Whoever changes the impeller of this pump takes off one piece, the front cover. It closes the chamber, and the rubber impeller rubs on its inside at 1,740 rpm with its end squeezed by 0.2 mm.

The pump body's front face is flat: an 82 mm round with four screw lugs of 7.5 mm radius on a 60 mm square, each with an M6 thread 8.5 mm deep. An O-ring in that face, on a 70 mm circle, must be pressed flat. The chamber inside it is 63.5 mm across. Nothing limits the cover in front except the pump's length, where 7.75 mm is free for cover and screw heads.

Pressure is 2 bar in use and may touch 3.9 bar if someone shuts the outlet. Brine, coolant and cleaning liquids wet the inside. Make it for 2,000 pumps a year.

Everything it meets is flat, so the cover is a flat plate. It is laser cut from 4 mm stainless 316, in the outline of the body's face. A casting or a blanking die would add tooling and give nothing back.

The inside is ground, because the impeller rubs on it and the O-ring seals against it. That leaves 3.75 mm, which with the 4 mm heads of the M6 screws just fills the 7.75 mm in front of the body. Taken as a disc freely supported at the screws, 42 mm from the axis, it sees about 62 MPa at 3.9 bar and bulges less than 0.1 mm. The impeller's 0.2 mm squeeze therefore still closes the end.

Four 6.6 mm holes clear M6 screws. At 3.9 bar the liquid pushes with 1,500 N inside the O-ring, or 375 N a screw. The holes are plain, so all threads stay in the body. Tumbling removes the burrs for the hands that take it off, and passivation restores the surface after grinding.

The model, in FreeCAD:

```python
"""End cover."""

import FreeCAD as App
import Part
from FreeCAD import Vector
from math import acos, cos, degrees, radians, sin, sqrt

M6_HOLE_D = 6.6
HEAD_D = 82
HEAD_PITCH = 60
LUG_R = 7.5
COVER_T = 3.75  # 4 mm plate, ground on the inside


def polar(r, angle):
    return Vector(r * cos(radians(angle)), r * sin(radians(angle)), 0)


def corners(w, h):
    return [Vector(w / 2, h / 2), Vector(w / 2, -h / 2), Vector(-w / 2, -h / 2), Vector(-w / 2, h / 2)]


HEAD_SCREWS = corners(HEAD_PITCH, HEAD_PITCH)


def head_outline():
    """Outline of the cover and the body's face: flanks tangent to the 82 mm round and to four screw lugs."""
    r = HEAD_D / 2
    flank = degrees(acos((r - LUG_R) / (HEAD_PITCH / sqrt(2))))
    edges = []
    for angle in (45, 135, 225, 315):
        lug = polar(HEAD_PITCH / sqrt(2), angle)
        start = polar(r, angle - flank)
        lug_start = lug + polar(LUG_R, angle - flank)
        lug_end = lug + polar(LUG_R, angle + flank)
        end = polar(r, angle + flank)
        edges += [
            Part.LineSegment(start, lug_start).toShape(),
            Part.Arc(lug_start, lug + polar(LUG_R, angle), lug_end).toShape(),
            Part.LineSegment(lug_end, end).toShape(),
            Part.Arc(end, polar(r, angle + 45), polar(r, angle + 90 - flank)).toShape(),
        ]
    return Part.Wire(edges)


cover = Part.Face(head_outline()).extrude(Vector(0, 0, COVER_T))
holes = [Part.makeCylinder(M6_HOLE_D / 2, COVER_T, p) for p in HEAD_SCREWS]
cover = cover.cut(holes)

result = cover
Part.show(result)
```
